Design the control panel plate of a welding carriage. Datum is the panel's centre, x right and y up, seen from the front.

- It lies in a housing recess of 136.8 × 63.8 mm, 1.6 mm deep, corner radius 6.4 mm. M3 threads are at (±62, ±25.5). The opening behind is 114 × 53 mm.
- The circuit board hangs 8 mm behind the panel's face on M3 standoffs at (−50.5, ±20) and (34.5, ±20).
- An earth standoff sits at (43.5, 6.5).
- Display body 32 × 14 mm at (−9, 16), flush with the face.
- Speed control with a 9 mm threaded neck at (−9, −14).
- Two switches with 6 mm necks at (48, ±15.5).
- A printed film is glued over the front, so nothing but the controls and the panel's own screws may stand proud.

We make 400 a year.

The film needs a flat face, so the standoffs are clinched in from the front with their heads flush. That calls for a ductile sheet: 5052-H32, 1.5 mm thick. It sits 0.1 mm below the rim of the 1.6 mm recess.

Everything is a flat cut-out, so one laser pass makes the part and needs no tool at this volume. The outline is 136 × 63 mm with 6 mm corners, 0.4 mm clear all round. It rests on a ledge about 11 mm wide at the ends and 5 mm along the sides.

The display window is 33 × 15 mm, 0.5 mm clear on each side, so the board's position needn't be exact. The speed control's hole is 9.5 mm, the switches' holes 6.3 mm and the screw holes 3.4 mm. Five 4.2 mm holes take the standoffs, four for the board and one for the earth wire.

The model, in OpenSCAD:

```openscad
// Panel, seen from the front, with its back at z = 0. Its centre, the brief's datum, lies at PANEL_AT and not at the origin.

$fn = 96;

BOTH = [-1, 1];
CLEAR_M3 = 3.4;
PANEL_BOND = [27.5, 40.5];
PANEL_AT = [-16, 34];
PANEL_L = 136;
PANEL_H = 63;
PANEL_R = 6;
PANEL_T = 1.5;
PANEL_SCREWS = [for (i = BOTH, j = BOTH) PANEL_AT + [62 * i, 25.5 * j]];
DISPLAY_AT = [-25, 50];
DIAL_AT = [-25, 20];
SWITCHES_AT = [[32, 49.5], [32, 18.5]];
DIAL_BUSH = 9;  // thread M9 x 0.75 of the potentiometer
BOARD_AT = [-24, 34];
BOARD_SCREWS = [for (i = BOTH, j = BOTH) [42.5 * i, 20 * j]];
WINDOW = [33, 15];

module about(centre, length, height, radius) {
    translate(centre)
        offset(r = radius)
            square([length - 2 * radius, height - 2 * radius], center = true);
}

module discs(centres, d) {
    for (c = centres)
        translate(c)
            circle(d = d);
}

module panel_blank(window) {
    difference() {
        about(PANEL_AT, PANEL_L, PANEL_H, PANEL_R);
        about(DISPLAY_AT, window[0], window[1], 0.5);
        discs(PANEL_SCREWS, CLEAR_M3);
        discs(SWITCHES_AT, 6.3);
        discs([DIAL_AT], DIAL_BUSH + 0.5);
    }
}

standoffs = concat([PANEL_BOND], [for (p = BOARD_SCREWS) BOARD_AT + p]);

linear_extrude(height = PANEL_T)
    difference() {
        panel_blank(WINDOW);
        discs(standoffs, 4.2);  // for M3 clinch standoffs
    }
```
